Two vacuum and four air lines cross to the tool of a robot changer through this block. Zero is its front face, at the middle of its screw line; y points outward.

The tool body offers a ledge 15 mm behind the front, from y -5.5 to 5. It has M5 threads at x ±12.5 and ±62.5, and 8 mm sleeves standing 3.2 mm out at ±62.5.

Docked, the wrist half stops 0.2 mm away. Its rubber seals need these squeezes:
- vacuum, 18 mm bore, 36.7 mm across, 7.5 mm proud: 1.8 mm, at (-15, 24.5), (-59, 24.5)
- air, 6 mm bore, 0.8 mm proud: 0.6 mm, at (18, 20), (35.5, 34.5), (53, 20), (70.5, 34.5)

The hoses, G3/4 and G1/4, leave outward. Stay below y 65. Air reaches 6.5 bar, temperature -20 to 60 °C. 300 a year.

Every line turns a right angle, from the docking face to a thread in the outer edge. Two drilled holes that meet do this without plugs, so the block is milled and cross drilled from aluminium 6061-T6, then anodised.

The vacuum seals stand 7.5 mm out. Taking off 1.8 mm of squeeze and the 0.2 mm gap leaves recesses 5.5 mm deep; at 38 mm across they give the rubber room to bulge. The air seals press on the flat face.

The G3/4 threads set the thickness: 5.5 mm recess, 4.3 mm wall, 26.4 mm thread and 4.8 mm behind it make 41 mm. Only a 15 mm thick lip lies on the ledge, and the rest hangs past its edge, 0.2 mm clear of the body.

The air lines are 17.5 mm apart across the block. Their G1/4 ports alternate between 14 and 30 mm deep, which puts neighbours 23.7 mm apart and gives the fittings room.

The part in CadQuery (millimetres):

```python
"""Tool vacuum block."""

from math import radians, tan
import cadquery as cq

HAND = -1
VACUUM_T, VACUUM_ROW, PILOT_ROWS = 41, 23, (30, 14)
BODY_W, BODY_H, FACE_H = 160, 180, 159
LEDGE_DEPTH = 15
LEDGE_Y = 85
LEDGE_PITCH = 25
LEDGE_X = [(k - 2.5) * LEDGE_PITCH for k in range(6)]
SLEEVE_SOCKET_D, SLEEVE_SOCKET_DEPTH = 8, 3.5
G14_D, G14_CORE, G14_DEPTH = 13.16, 11.8, 12.5
G34_D, G34_CORE, G34_DEPTH, G34_DRILLED = 26.44, 24.5, 16.5, 32
REACH, SEAM = 50.5, 0.2
LIP_Y, HEEL_Y = FACE_H / 2 + SEAM - LEDGE_Y, BODY_H / 2 + SEAM - LEDGE_Y
MODULE_SCREWS = [(LEDGE_X[k], 0) for k in (0, 2, 3, 5)]
MODULE_SLEEVES = [(LEDGE_X[k], 0) for k in (0, 5)]
SCREW_CLEAR = 5.5
VACUUM_HEAD_D, VACUUM_HEAD_DEPTH = 9, 7
VACUUM_PORTS, VACUUM_BORE = [(HAND * x, 24.5) for x in (15, 59)], 18
VACUUM_SEAT_D, VACUUM_SEAT_DEPTH = 38, 5.5
PILOT_PORTS, PILOT_BORE = [(HAND * (-70.5 + 17.5 * k), (34.5, 20)[k % 2]) for k in range(4)], 6


def turned(plane, origin, profile):
    """A solid of revolution about the plane's y axis, from (diameter, y) corners."""
    return (
        cq.Workplane(plane, origin=origin)
        .polyline([(d / 2, y) for d, y in profile])
        .close()
        .revolve(360, (0, 0, 0), (0, 1, 0))
    )


def drill_tip(d, depth):
    return (0, -depth - d / 2 * tan(radians(20)))


def face_bore(x, y, d, depth):
    """A drilled passage down from the face."""
    return turned("XZ", (x, y, 0), [(0, 0), (d, 0), (d, -depth), drill_tip(d, depth)])


def top_port(x, row, d, core, depth, drilled):
    """A tapped port in from the top, with its core drilled on."""
    return turned(
        "XY",
        (x, REACH, -row),
        [(0, 0), (d, 0), (d, -depth), (core, -depth), (core, -drilled), drill_tip(core, drilled)],
    )


# ledge block
body = (
    cq.Workplane("YZ")
    .polyline([
        (LIP_Y, 0),
        (LIP_Y, -LEDGE_DEPTH),
        (HEEL_Y, -LEDGE_DEPTH),
        (HEEL_Y, -VACUUM_T),
        (REACH, -VACUUM_T),
        (REACH, 0),
    ])
    .close()
    .extrude(BODY_W / 2, both=True)
)
body = (
    body.copyWorkplane(cq.Workplane("XY"))
    .pushPoints(MODULE_SCREWS)
    .cboreHole(SCREW_CLEAR, VACUUM_HEAD_D, VACUUM_HEAD_DEPTH, depth=LEDGE_DEPTH)
)
body = body.cut(
    cq.Workplane("XY", origin=(0, 0, -LEDGE_DEPTH))
    .pushPoints(MODULE_SLEEVES)
    .circle(SLEEVE_SOCKET_D / 2)
    .extrude(SLEEVE_SOCKET_DEPTH)
)

# vacuum lines
for x, y in VACUUM_PORTS:
    body = body.cut(face_bore(x, y, VACUUM_BORE, VACUUM_ROW))
    body = body.cut(top_port(x, VACUUM_ROW, G34_D, G34_CORE, G34_DEPTH, G34_DRILLED))

# pilot lines, in two rows
for k, (x, y) in enumerate(PILOT_PORTS):
    row = PILOT_ROWS[k % 2]
    body = body.cut(face_bore(x, y, PILOT_BORE, row))
    body = body.cut(top_port(x, row, G14_D, G14_CORE, G14_DEPTH, REACH - y + 4))

# vacuum seats
result = body.cut(
    cq.Workplane("XY")
    .pushPoints(VACUUM_PORTS)
    .circle(VACUUM_SEAT_D / 2)
    .extrude(-VACUUM_SEAT_DEPTH)
)
```
